- Purpose: seals a small hand-turned air stopcock, between its fixed body and its turning plug, and holds the plug where it is set.
- Datum: where the air line (y) crosses the plug's axis (z).
- Body: bore 7.6 mm at z = 0, widening upward by 0.6 degrees a side. Two keyways, 8.6 mm across and 1.6 mm wide, lie along x and have their floors at z = -4. Below these the bore goes on, 7.5 mm wide, to a floor at z = -6.4. The plug's shoulder closes the bore at z = 5.2.
- Plug: stem 5.8 mm at z = 0 with the same taper, and a 2.2 mm cross hole. It turns by 90 degrees.
- Air: -80 to 150 kPa, through passages of about 2 mm in the body.
- Greased at assembly; rooms of 10 to 35 C.
- 150,000 a year.

Body and plug leave a gap of (7.6 - 5.8)/2 = 0.9 mm. A wall of 1.15 mm is squeezed into it by 22 percent, which seals both faces and gives the friction that holds the plug. Silicone is soft enough for this and stays so over the room's range.

The sleeve is 8 mm high, from the keyway floors to z = 4, and leaves 1.2 mm under the plug's shoulder for squeezed rubber. Rubber keeps its volume: a section of 24.0 mm² pressed into 18.9 mm² makes the sleeve about 2 mm longer, so it also needs part of the 2.4 mm of room below the keyway floors. Two keys stop it from turning with the plug. Its cross hole is 2.6 mm, wider than the plug's 2.2 mm, so the rubber does not mask the air way. When shut, about 2 mm of unbroken sealing face remains between the two holes round the stem.

It is pressed round a mandrel, with the mould halves parting along the keys. The outside follows the bore's taper.

CAD program (CadQuery, mm):

```python
"""Stopcock liner."""

import math
import cadquery as cq

PIN_DRAFT = 0.6
BARREL_D = 10.4
LINER_D, LINER_WALL, LINER_H, LINER_HOLE = 7.8, 1.15, 8, 2.6  # bore and plug squeeze its wall to 0.9
LINER_KEY = (8.6, 1.6)


def keyed(d, top):
    """A round with the liner's two keys, from the liner's lower end up."""
    root = cq.Workplane("XY", origin=(0, 0, -LINER_H / 2))
    height = top + LINER_H / 2
    key = cq.Sketch().rect(*LINER_KEY).vertices().fillet(0.3)
    keys = root.placeSketch(key).extrude(height, taper=-PIN_DRAFT)
    return (
        root.circle(d / 2 - LINER_H / 2 * math.tan(math.radians(PIN_DRAFT)))
        .extrude(height, taper=-PIN_DRAFT)
        .union(keys)
    )


def cross_way(d):
    return cq.Workplane("XZ").circle(d / 2).extrude(BARREL_D / 2, both=True)


def liner_bore(height=LINER_H):
    return cq.Workplane("XY").circle(LINER_D / 2 - LINER_WALL).extrude(height / 2, both=True)


# Greased silicone: it seals round the plug and between the body's two air passages, and its friction keeps the plug where it is set
result = keyed(LINER_D, LINER_H / 2).cut(liner_bore()).cut(cross_way(LINER_HOLE))
```
